- Lets the user see how full a robot's disinfectant tank is.
- It closes an upright slot with round ends, 13 × 123 mm, in the tank's 3 mm ABS wall. A recess round the slot on the outside, 20 × 130 mm and 1.5 mm deep, leaves 1.5 mm of wall at its edge.
- Datum: the slot's centre, on the wall's inner face. That face is flat over at least 40 × 150 mm round the datum.
- It goes in from inside, before the tank's floor is fitted.
- The liquid stands up to 125 mm above the slot's lower end.
- Water-based peroxide or hypochlorous liquid, no alcohol. It must never leak.
- 500 a year.

Set against the inside of the wall, the window is pressed onto its joint by the liquid instead of off it. The pressure is only 1.2 kPa at the slot's lower end, so 2 mm of sheet is ample over a 13 mm gap.

Leaks matter more than strength. I make the window 26 × 136 mm, which laps the slot by 6.5 mm all round and gives solvent cement a broad, even land on the ABS. Round ends keep that lap constant and leave no corners where a joint would start to peel.

Smoked acrylic shows the level but hides the inside of the tank, and it bonds with the same cement as ABS. Alcohol would craze it, but none is used here. A laser cuts it from sheet in one pass, with no holes or steps. The cut leaves stress in the edge, which the cement would craze, so the windows are annealed at 80 °C for two hours and cooled slowly before they are bonded.

The model, in build123d:

```python
"""Level window."""

from build123d import *

LEVEL_WINDOW = (20, 130)
PANEL_T = 2


def pad(face, span, at=((0, 0),), plane=Plane.XY, mode=Mode.ADD, taper=0):
    """Extrudes a face from one level of the plane to another, at each place; taper narrows it on the way."""
    way = 1 if span[1] > span[0] else -1
    face = face if face.normal_at().Z * way > 0 else -face
    faces = [plane * (Pos(u, v, span[0]) * face) for u, v in at]
    extrude(faces, amount=abs(span[1] - span[0]), dir=plane.z_dir * way, taper=taper, mode=mode)


def oblong(width, height):
    """A slot with round ends."""
    radius, reach = min(width, height) / 2, abs(width - height) / 2
    ends = [Edge.make_three_point_arc((s * reach, -s * radius), (s * (reach + radius), 0), (s * reach, s * radius)) for s in (1, -1)]
    sides = [Edge.make_line((s * reach, s * radius), (-s * reach, s * radius)) for s in (1, -1)]
    return Face(Wire([ends[0], sides[0], ends[1], sides[1]])).rotate(Axis.Z, 90 if height > width else 0)


with BuildPart() as window:
    pad(oblong(LEVEL_WINDOW[0] + 6, LEVEL_WINDOW[1] + 6), (-PANEL_T, 0))

result = window.part
```
